Datum: centre of the craft, x aft, y sideways; all sizes in mm.
- Lower of two plates, 40 apart, that hold the three rear arms of a spraying drone.
- Rails above it at y = ±155, with M5 threads at x = 264, 290, 316 and 342; they end at x = 351. Cross member at x = 228, M4 at y = ±45.
- Side arm stubs start at (365, ±105) and are swept 10° aft. M5 bolts sit 13 and 52 along them, ±12.5 across.
- Tail stub: M5 at x = 399 and 427, y = ±13.5.
- Spacers between the plates: M4 at (426, ±92), (389, ±27.5) and (389, ±93.5).
- Circuit board on pressed standoffs (4.2 holes) at x = 264 and 285, y = ±42. Hose fitting on pressed nuts (4.2) at (325, -10) and (345, 10).
- Cable mounts, M4: (370, 0), (364, ±97), (279, 116).
- Each arm lifts 245 N at most: tail rotor at x = 946, side rotors at (500, ±871).
- 400 a year.

The three arms try to bend this end of the craft upward, which puts the lower plate in tension. At the ends of the rails the pull is 245 x (595 + 2 x 149) / 40 = 5.5 kN. Eight M5 screws into the rails, each tightened to about 6 kN, hold 8 x 6 x 0.2 = 9.6 kN by friction, so the holes needn't bear.

Over the 330 mm between the rails' outer edges, 2 mm sheet sees under 10 MPa from this. The side arms load it harder sideways: at the inner bolts of each stub, y = 118, they pull with 245 x (871 - 118) / 40 = 4.6 kN. If only the 40 mm under the stub carried that, less two 5.5 holes, the sheet would see 4,600 / (29 x 2) = 80 MPa, a third of the 240 at which 6061-T6 yields. 2 mm is also thick enough to hold pressed standoffs and nuts.

The outline starts at the cross member, widens to 342 mm round the side stubs and tapers to the tail stub, with 4 mm corners. I leave out any large window, because this plate carries the tension and the board is reached from above.

Everything is flat, so a laser cuts outline and holes in one go from 6061, and changing a hole costs nothing. Anodising follows.

CAD program (CadQuery, mm):

```python
"""Rear lower deck."""

import math
import cadquery as cq

BOTH = (-1, 1)
CLEAR = {3: 3.4, 4: 4.5, 5: 5.5}  # ISO 273 medium clearance holes


def sin(angle):
    return math.sin(math.radians(angle))


def cos(angle):
    return math.cos(math.radians(angle))


def grid(xs, ys):
    return [(x, y) for x in xs for y in ys]


def pair(size, middle=0):
    return (middle - size, middle + size)


RAIL_W = 20
RAIL_Y = 155
RAIL_OUT = RAIL_Y + RAIL_W / 2
CROSS_X = (-243, 90, 228)
SHEET = 2
DECK_EDGE = [(345, RAIL_OUT), (356, 171), (395, 164), (433, 110)]
DECK_RAIL_X, DECK_CROSS_Y = (264, 290, 316, 342), 45
WEB_X = 389
WEB_Y = 60.5
WEB_SCREW_Y = 33
END_MOUNT_X = 370
SIDE_MOUNT_X = -8
FEED_MOUNT_Y = 116
POST_Y = 92
POST_SCREW_X = 426
STUB_SWEEP = 10
STUB_ROOT = (365, 105)
STUB_BOLTS = grid((13, 52), pair(12.5))
END_PIN_X = 470
END_ROWS = (-43, -71)
PLUG_SCREW_Y = 13.5
FITTING_HOLE = 10
REAR_CROSS_X = 335
POWER_X = 285
POWER_SCREWS = grid((-21, 0), pair(42))
FEED_PADS = (-6, 82)


def mirrored(half):
    return half + [(x, -y) for x, y in half[::-1]]


def side_stub_place(side):
    """At the root of a side stub, x along it and y toward the fold."""
    way = (sin(STUB_SWEEP), side * cos(STUB_SWEEP), 0)
    return cq.Plane(origin=(STUB_ROOT[0], side * STUB_ROOT[1], 0), xDir=way, normal=(0, 0, side))


def stub_spot(side, x, y):
    return side_stub_place(side).toWorldCoords((x, y, 0)).toTuple()[:2]


def deck_screws(cross_x):
    return grid([cross_x], pair(DECK_CROSS_Y))


def mount_spots(feed_side):
    """On a lower deck: for the arms on the sides 0, 1 and -1, and for the feed."""
    sides = [stub_spot(s, SIDE_MOUNT_X, 0) for s in BOTH]
    return [(END_MOUNT_X, 0), *sides, (POWER_X + FEED_PADS[0], feed_side * FEED_MOUNT_Y)]


RAIL_SCREWS = grid(DECK_RAIL_X, pair(RAIL_Y) + pair(-RAIL_Y)[:0])
POST_SCREWS = grid([POST_SCREW_X], pair(POST_Y)) + [(WEB_X, s * y) for s in BOTH for y in pair(WEB_SCREW_Y, WEB_Y)]
STUB_BOLT_SPOTS = [stub_spot(s, x, y) for s in BOTH for x, y in STUB_BOLTS]
END_SCREWS = grid([END_PIN_X + x for x in END_ROWS], pair(PLUG_SCREW_Y))
POWER_SPOTS = [(POWER_X + x, y) for x, y in POWER_SCREWS]
REAR_CROSS_SPOTS = [(REAR_CROSS_X + s * FITTING_HOLE, s * FITTING_HOLE) for s in BOTH]
STANDOFF_HOLE = 4.2
cross_x = CROSS_X[2]

holes = [
    (CLEAR[4], deck_screws(cross_x) + POST_SCREWS + mount_spots(1)),
    (CLEAR[5], RAIL_SCREWS + END_SCREWS + STUB_BOLT_SPOTS),
    (STANDOFF_HOLE, POWER_SPOTS + REAR_CROSS_SPOTS),
]

part = (
    cq.Workplane("XY")
    .polyline(mirrored([(cross_x - RAIL_W / 2, RAIL_OUT), *DECK_EDGE]))
    .close()
    .extrude(SHEET)
    .edges("|Z")
    .fillet(4)
)
for d, spots in holes:
    part = part.cut(cq.Workplane("XY").pushPoints(spots).circle(d / 2).extrude(SHEET))

result = part
```
